- Table of a linear stage. Datum: table's middle x = 0, beam's middle plane y = 0, floor z = 0.
- Payload 10 kg at 20 m/s², centre 50 mm above the table at z 90; M4 on a 35 mm grid and one more at x -75, y 35; M5 at x ±58, y -29 and 25.
- Two guide blocks, 51 × 50 mm, centred at x ±42.5, y 5, tops z 81; M4 threads 5 mm deep at ±7.5 × ±14.5. Grease nipples face +y at x -21.5 and 63.5, z 77.
- Rail: 33 mm wide, top z 73.
- Side plate below, z 66.5, y -39: M4 at x -24, 8, 40, 72; 3 mm dowels at x -32, 56.
- Near face, y -44.5: cable chain on M5 at x -46, z 70.5; 5.5 mm rod at x 23.5, z 82; cables and an air tube enter at x -69. The tube's elbow stands on the side plate at x -73.5, y -39, up to z 78.5. Two cables cross the rail on a strap, top z 75.3, held from below by M3 at x -64 and -55, y -23.6.
- Far face, y 38.5: sensor bracket, M3 at x -9, 51, z 72.
- Ends: M3 bumpers at y -31, 29, z 81.
- 200 a year.

With the blocks' tops at z 81 and the table at z 90, 9 mm of metal lies over the blocks. Their M4 heads sink 5 mm and leave 4 mm to clamp, which suits threads only 5 mm deep.

I mill the piece from 6061-T6 and anodise it. At 160 mm long it covers the blocks, which end at x ±68, and leaves 8.5 mm of metal at each end where the bumpers' threads go in.

The blocks sit in a pocket 14.5 mm deep. Its far wall is their shoulder, so they line up without a gauge. That seat, the shoulder and the side plate's joint are cut in one set-up, which keeps the motor parallel to the rail.

A notch passes the rail with 1 mm clearance. At the left end a window and a channel take the cables in and over the rail. Holes of 7 mm through the far wall reach the nipples. The second side-plate dowel gets a slot, so the pair can't bind.

The model, in build123d:

```python
"""Carriage top."""

from build123d import *

RIGHT = (1, 0, 0)
NEAR = (0, -1, 0)
FAR = (0, 1, 0)
DOWN = (0, 0, -1)
UP = (0, 0, 1)
PITCH = {2.5: 0.45, 3: 0.5, 4: 0.7, 5: 0.8, 6: 1}
CLEARANCE = {2.5: 2.7, 3: 3.4, 4: 4.5, 5: 5.5}
COUNTERBORE = {3: 6.5, 4: 7.5, 5: 9.5}
LEAD_IN = 0.3
DOWEL_PLAY = (1, 0.03)  # along and across a dowel's slot: the first dowel of a pair locates, and the second, in the slot, only clocks
RAIL_Y, RAIL_SEAT = 5, 64
RAIL_W = 33
RAIL_H = 9
BLOCK_W = 50
BLOCK_GAP = 2.5
BLOCK_TOP = RAIL_SEAT + 17
BLOCK_X = (-42.5, 42.5)
BLOCK_PATTERN = [(x, RAIL_Y + y) for x in (-7.5, 7.5) for y in (-14.5, 14.5)]
CAP_STEP = 0.4  # of the end caps, behind the block's steel body
GREASE_PORT = (21, RAIL_Y + BLOCK_W / 2 - CAP_STEP, BLOCK_TOP - 4)
GREASE_WAY = 7
GREASE_AT = [(x + GREASE_PORT[0], *GREASE_PORT[1:]) for x in BLOCK_X]
DOWEL_DEPTH = 6
TABLE_L, TABLE_Y, TABLE_Z = 160, (-44.5, 38.5), 90
UNDERSIDE = RAIL_SEAT + BLOCK_GAP
GRID, GRID_TAP = 35, 7
GRID_HOLES = [(GRID * i, GRID * j, TABLE_Z) for i in (-1, 0, 1) for j in (-1, 1)] + [(-75, GRID, TABLE_Z)]
GRID_MIDDLE = [(GRID * i, 0, TABLE_Z) for i in (-1, 0, 1)]
LOAD_NEAR, LOAD_FAR = ([(x, y, TABLE_Z) for x in (-58, 58)] for y in (-29, 25))
BLOCK_HOLES, BLOCK_SINK = [(b + x, y, TABLE_Z) for b in BLOCK_X for x, y in BLOCK_PATTERN], 5
BUMPER_TAP = 6
BUMPER_AT = [(y, 81) for y in (-31, 29)]
POCKET_R = 3.5
WINDOW_X, WINDOW_Z, WINDOW_R, WINDOW_DEPTH = (-77.5, -60.5), (UNDERSIDE - 1.5, BLOCK_TOP), 4.5, 10
BLOCK_POCKET = (-71.5, 71.5, RAIL_Y - BLOCK_W / 2 - 0.5, RAIL_Y + BLOCK_W / 2, BLOCK_TOP)  # its far wall is the blocks' shoulder
RAIL_NOTCH = (-TABLE_L / 2 - 5, TABLE_L / 2 + 5, RAIL_Y - RAIL_W / 2 - 1, RAIL_Y + RAIL_W / 2 + 1, RAIL_SEAT + RAIL_H + 1)
CROSSING_X, STRAP_Z = (WINDOW_X[0], -68), 75.3  # the way of the encoder and limit cables over the rail, and the face that they lie on
CABLE_WAYS = [
    (*WINDOW_X, -42, -27.5, 78.5),  # behind the window
    (*CROSSING_X, -38, 36.5, 78.5),  # under the bumpers' studs
    (*CROSSING_X, -28, 24.5, BLOCK_TOP),  # over the rail
    (WINDOW_X[0], -50.5, -28, -16, STRAP_Z),  # the strap's seat
]
SIDE_Y = (TABLE_Y[0], -33.5)
SIDE_MID = sum(SIDE_Y) / 2
SIDE_SCREW_X = tuple(32 * k - 24 for k in range(4))
SIDE_TAP = 9.5
SIDE_DOWEL_X, SIDE_SLOT_DEPTH = (-32, 56), 4.5
STRAP_TAP = 5.5
STRAP_LEG = (-77, -51, -26.7, -20.5)
STRAP_SCREWS = [(x, sum(STRAP_LEG[2:]) / 2, STRAP_Z) for x in (-64, -55)]
HOLDER_Y = (27, 41.7)
HOLDER_SCREWS = [(x, HOLDER_Y[1], 72) for x in (-9, 51)]
CHAIN_R = 28
CHAIN_FOOT = (-153, 14.5)
POST_X = -46
POST_Z = CHAIN_FOOT[1] + 2 * CHAIN_R
POST_TAP = 13.5
ROD_D = 5.5
ROD_SOCKET, ROD_TAP = (ROD_D + 0.1, 6), 7.5  # the socket takes the rod's bending, and the screw only holds it in
ROD_GUIDE = (23.5, TABLE_Y[0], 82)


def slab(x, y, z, mode=Mode.ADD):
    """A box between the given pairs of coordinates."""
    with Locations((sum(x) / 2, sum(y) / 2, sum(z) / 2)):
        Box(abs(x[1] - x[0]), abs(y[1] - y[0]), abs(z[1] - z[0]), mode=mode)


def about(middle, size):
    return middle - size / 2, middle + size / 2


def facing(point, way):
    """The place of a piece at point, with its z along way."""
    return Plane(point, z_dir=way).location


def turned(*profile):
    """A solid of revolution about z, from its half section (r, z)."""
    with BuildPart() as solid:
        with BuildSketch(Plane.XZ):
            Polygon(*profile, align=None)
        revolve(axis=Axis.Z)
    return solid.part


def holes(points, way, *steps, lead_in=0):
    """Holes that enter at the points and run along way; each step is a diameter and the depth at which it ends."""
    r = steps[0][0] / 2
    profile, top = ([(0, 0), (r + lead_in, 0)] if lead_in else [(0, 0)]), lead_in
    for d, depth in steps:
        profile += [(d / 2, top), (d / 2, depth)]
        top = depth
    tool = turned(*profile, (0, top))
    with Locations(*[facing(p, way) for p in points]):
        add(tool, mode=Mode.SUBTRACT)


def tapped(points, way, d, depth, through=False):
    """Tapped holes; the core of a blind one goes two pitches deeper."""
    core = [] if through else [(d - PITCH[d], depth + 2 * PITCH[d])]
    holes(points, way, (d, depth), *core, lead_in=LEAD_IN)


def counterbored(points, way, d, sink, depth):
    holes(points, way, (COUNTERBORE[d], sink), (CLEARANCE[d], depth))


def reamed(points, way, d=3, depth=DOWEL_DEPTH):
    holes(points, way, (d, depth), (d - 0.2, depth + 1), lead_in=LEAD_IN)


def slotted(points, way, depth, d=3, along=RIGHT):
    """Dowel slots that enter at the points and run along way; they are long on the line of their pair of dowels."""
    with BuildPart(mode=Mode.PRIVATE) as tool:
        with BuildSketch():
            SlotOverall(*(d + play for play in DOWEL_PLAY))
        extrude(amount=depth)
        with BuildSketch():
            SlotOverall(*(d + play + 2 * LEAD_IN for play in DOWEL_PLAY))
        extrude(amount=LEAD_IN, taper=45)
    with Locations(*[Plane(p, x_dir=along, z_dir=way).location for p in points]):
        add(tool.part, mode=Mode.SUBTRACT)


def rod_sockets(points, deeper=0):
    """Their mouths lie so much in front of the points."""
    floor = ROD_SOCKET[1] + deeper
    holes([(x, y - deeper, z) for x, y, z in points], FAR, (ROD_SOCKET[0], floor), (3, floor + ROD_TAP), (3 - PITCH[3], floor + ROD_TAP + 2 * PITCH[3]), lead_in=LEAD_IN)


def pocket(x0, x1, y0, y1, z, height, r):
    """A pocket with round corners, from z over height."""
    with BuildSketch(Plane.XY.offset(z)) as outline:
        with Locations(((x0 + x1) / 2, (y0 + y1) / 2)):
            RectangleRounded(x1 - x0, y1 - y0, r)
    extrude(outline.sketch, amount=height, mode=Mode.SUBTRACT)


def recess(x0, x1, z0, z1, y, depth, r):
    """A pocket with round corners in an upright face, from y over depth."""
    with BuildSketch(Plane.XZ.offset(-y)) as outline:
        with Locations(((x0 + x1) / 2, (z0 + z1) / 2)):
            RectangleRounded(x1 - x0, z1 - z0, r)
    extrude(outline.sketch, amount=-depth, mode=Mode.SUBTRACT)


with BuildPart() as top:
    slab(about(0, TABLE_L), TABLE_Y, (UNDERSIDE, TABLE_Z))
    for *outline, ceiling in (BLOCK_POCKET, RAIL_NOTCH, *CABLE_WAYS):
        pocket(*outline, UNDERSIDE, ceiling - UNDERSIDE, POCKET_R)
    recess(*WINDOW_X, *WINDOW_Z, TABLE_Y[0], WINDOW_DEPTH, WINDOW_R)
    counterbored(BLOCK_HOLES, DOWN, 4, BLOCK_SINK, TABLE_Z - BLOCK_TOP)
    for d, blind, through in ((4, GRID_HOLES, GRID_MIDDLE), (5, LOAD_NEAR, LOAD_FAR)):
        tapped(blind, DOWN, d, GRID_TAP)
        tapped(through, DOWN, d, TABLE_Z - BLOCK_TOP, through=True)
    tapped([(x, SIDE_MID, UNDERSIDE) for x in SIDE_SCREW_X], UP, 4, SIDE_TAP)
    reamed([(SIDE_DOWEL_X[0], SIDE_MID, UNDERSIDE)], UP)
    slotted([(SIDE_DOWEL_X[1], SIDE_MID, UNDERSIDE)], UP, SIDE_SLOT_DEPTH)
    tapped(STRAP_SCREWS, UP, 3, STRAP_TAP)
    far_wall = TABLE_Y[1] - BLOCK_POCKET[3]
    tapped([(x, TABLE_Y[1], z) for x, _, z in HOLDER_SCREWS], NEAR, 3, far_wall, through=True)
    holes([(x, TABLE_Y[1], z) for x, _, z in GREASE_AT], NEAR, (GREASE_WAY, far_wall), lead_in=LEAD_IN)
    tapped([(POST_X, TABLE_Y[0], POST_Z)], FAR, 5, POST_TAP)
    rod_sockets([ROD_GUIDE])
    for s in (-1, 1):
        tapped([(s * TABLE_L / 2, y, z) for y, z in BUMPER_AT], (-s, 0, 0), 3, BUMPER_TAP)

result = top.part
```
